Inside a walking toy, this piece turns the motion of a leg's crank into the swing of the arm outside. Datum in mm: the shoulder axis, x forward, y up, z to the right from the toy's middle.

The crank's axis is at x -3, y -15.1. Its pin, 2.5 across, circles it with a 2 mm radius, and is free from z 17.7 to 19.8. The body's side wall, z 20.2 to 21.5, has a 5.4 hole on the shoulder axis, split on x 0, so the piece can be laid in.

The arm begins at z 21.9. Its socket is 3.5 x 2.9, long side along x at mid-swing, 5.8 deep, with the upper front corner cut off by 0.9 and crush ribs that leave 3.32 x 2.72. A child presses the arm on once, with about 30 N. The arm weighs under 2 g. 100,000 a year.

The pin's distance from the shoulder changes between 13.4 and 17.4 mm, so a round eye would jam. I use a fork, open at its end, with a 2.7 mm slot. It rocks 7.5 degrees each way. The mouth is flared, so the fork finds the pin as it is laid in.

The running loads are tiny, and ABS moulded in one piece is enough. The fork is a plate 1.8 mm thick, at z 17.9 to 19.7, inside the free part of the pin. A 5.2 mm axle runs in the wall with 0.2 mm of play, and a cone at its root stops 0.15 mm short of the wall, so the lever can't slip outward.

The key is 3.4 x 2.8 x 5.5 mm with the same cut corner and a chamfered end. It is turned 11.2 degrees against the fork, because the crank lies that far behind the shoulder's vertical. The axle is cored from inside to keep its wall at 1.3 mm.

The part in build123d (millimetres):

```python
"""Right lever."""

import functools
import math
from build123d import *

WALL = 1.3
PLAY = 0.2  # running fits, on the diameter
FLOAT = 0.15  # faces that slide past each other, on each side
LEAD = 0.3  # lead-in chamfers
CORNER = 0.6
HALF_W = 21.5
CRANK_X, CRANK_Z = -3.0, 9.4
THROW = 2.0
CRANK_PIN_D = 2.5
SHOULDER_Z = 24.5
ARM_IN = 21.9
LEVER_IN, LEVER_OUT, LEVER_W, FORK_W, FORK_END, FORK_FLARE = 17.9, 19.7, 6.1, 7.4, 19.2, 0.8
AXLE_D, KEY_W, KEY_T, KEY_L, KEY_CORNER = 5.2, 3.4, 2.8, 5.5, 0.9
CRANK_AT = Vector(CRANK_X, CRANK_Z)
SHOULDER_AT = Vector(0, SHOULDER_Z)
LEVER_MID = math.degrees(math.atan2(CRANK_X, SHOULDER_Z - CRANK_Z))


def outline(points, plane=Plane.XY, radius=0.0):
    with BuildSketch(plane) as sketch:
        Polygon(*points, align=None)
        if sketch.face().normal_at().Z < 0:
            add(-sketch.face(), mode=Mode.REPLACE)
        if radius:
            fillet(sketch.vertices(), radius)
    return sketch.sketch


def discs(places, diameter, plane=Plane.XY):
    with BuildSketch(plane) as sketch:
        with Locations(*places):
            Circle(diameter / 2)
    return sketch.sketch


def level(z):
    return Plane.XY.offset(z)


def key_section(clearance=0.0):
    """An oblong with one corner cut off: an arm goes on one way only, and on its own lever."""
    w, t = KEY_W / 2 + clearance, KEY_T / 2 + clearance
    return outline([(-w, -t), (w, -t), (w, t - KEY_CORNER), (w - KEY_CORNER, t), (-w, t)])


def key():
    with BuildPart() as part:
        extrude(key_section(), KEY_L)
        chamfer(part.faces().sort_by(Axis.Z)[-1].edges(), LEAD)
    return part.part


@functools.cache
def make_right_lever():
    """A fork on the crank pin rocks the shoulder's axle.

    Drawn with the fork straight down; at mid-swing in the toy the whole piece is turned 11.2 degrees about the axle, fork to the rear.
    """
    throat = (SHOULDER_AT - CRANK_AT).length - THROW - 2 * PLAY
    with BuildPart() as part:
        with BuildSketch(level(LEVER_IN)) as plate:
            Circle(LEVER_W / 2)
            Polygon((-FORK_W / 2, -FORK_END), (FORK_W / 2, -FORK_END), (LEVER_W / 2, 0), (-LEVER_W / 2, 0), align=None)
            with Locations((0, -FORK_END)):
                SlotCenterToCenter(2 * (FORK_END - throat), CRANK_PIN_D + PLAY, rotation=90, mode=Mode.SUBTRACT)
            tips = plate.vertices().group_by(Axis.Y)[0].sort_by(Axis.X)
            chamfer(tips[1:3], FORK_FLARE)
            fillet([tips[0], tips[3]], CORNER)
        extrude(amount=LEVER_OUT - LEVER_IN)
        extrude(discs([(0, 0)], LEVER_W, level(LEVER_OUT)), HALF_W - WALL - FLOAT - LEVER_OUT, taper=25)
        extrude(discs([(0, 0)], AXLE_D, level(LEVER_OUT)), ARM_IN - LEVER_OUT)
        add(Pos(0, 0, ARM_IN) * Rot(0, 0, -LEVER_MID) * key())
        extrude(discs([(0, 0)], AXLE_D - 2 * WALL, level(LEVER_IN)), ARM_IN - LEVER_IN - WALL, taper=2, mode=Mode.SUBTRACT)
    return part.part


result = make_right_lever()
```
